In a tripod's leg socket, a sliding latch is pulled inward by a coil spring. This part ties the latch to the spring, guides it, and limits how far it lifts.

Heights are from the leg's axis, with the latch above:
- The latch's underside lies at 9.5 mm at its highest seat and at 3.5 mm at its lowest. It has an M3 hole: 0.6 mm plain, then thread to 6.3 mm deep.
- The socket has a 5.2 mm guide hole from 3 down to 1 mm, then an 8 mm well open to the underside at -11.5 mm. Nothing may stand out of it.
- Spring: 7.3 mm outside, 6.2 mm inside, 14 mm free, 3 mm solid, 0.78 N/mm. It bears on the well's roof at 1 mm.
- Spring force 2 to 8 N over the travel.
- The latch needs at least 0.3 mm of lift above its highest seat, but the spring must never go solid.
- The socket takes the latch's thrust, not this part.
- Wet use; 6,000 a year.

A stepped screw does all three jobs. It goes in from below and clamps its 4.9 mm shoulder against the latch.

The shank is 13.3 mm long under the head. At the highest seat the spring is then 4.8 mm long and pulls with (14 - 4.8) × 0.78 = 7.2 N; at the lowest it still pulls with 2.5 N. The 7.6 mm head carries the spring. At the lowest seat it reaches down to -11.3 mm, just inside the well.

Next to the head the shank is thickened to 5.9 mm for 4.3 mm. This step fits inside the spring but cannot enter the guide hole, so it stops the lift after 0.5 mm, with the spring still clear of its 3 mm solid length.

The 4.9 mm shank has 0.3 mm of play in its guide, so thrust on the latch goes to the socket.

Its shape only steps down from the head, which suits cold heading and thread rolling in 304 stainless. A 2 mm hexagon socket drives it.

The part in CadQuery (millimetres):

```python
"""Latch pin. Guides the latch and carries the spring that pulls it inward; its step ends the lift before the spring is solid.

Drawn upside down from its place in the socket: z = 0 is the face of the head that carries the spring, and the shank runs toward -z, to the latch.
"""

import math

import cadquery as cq

M3 = (3, 0.5)
EDGE = 0.3
SOCKET_PLAY = 0.05
LATCH_UNDER = 9.5
LATCH_LIFT = 0.5
PIN_D = 4.9
PIN_L = 13.3
PIN_THREAD = 4.7
PIN_HEAD_D = 7.6
PIN_HEAD_H = 1.5
PIN_KEY = 2
PIN_KEY_DEPTH = 1.5
WELL_Z = 1
PIN_STOP_D = 5.9
SPRING_L = WELL_Z - LATCH_UNDER + PIN_L


def socket_screw(head_d, head_h, edge, key, depth, *shanks):
    """A screw with its head on z = 0 and a hexagon socket; shanks are (diameter, length)."""
    screw = cq.Workplane("XY").circle(head_d / 2).extrude(head_h).faces(">Z").edges().chamfer(edge)
    for d, length in shanks:
        screw = screw.union(cq.Workplane("XY").circle(d / 2).extrude(-length))
    screw = screw.faces("<Z").edges().chamfer(EDGE)
    socket = (
        cq.Workplane("XY")
        .workplane(offset=head_h)
        .polygon(6, (key + SOCKET_PLAY) / math.cos(math.pi / 6))
        .extrude(-depth)
    )
    return screw.cut(socket)


result = socket_screw(PIN_HEAD_D, PIN_HEAD_H, EDGE, PIN_KEY, PIN_KEY_DEPTH, (PIN_STOP_D, SPRING_L - LATCH_LIFT), (PIN_D, PIN_L), (M3[0], PIN_L + PIN_THREAD))
```
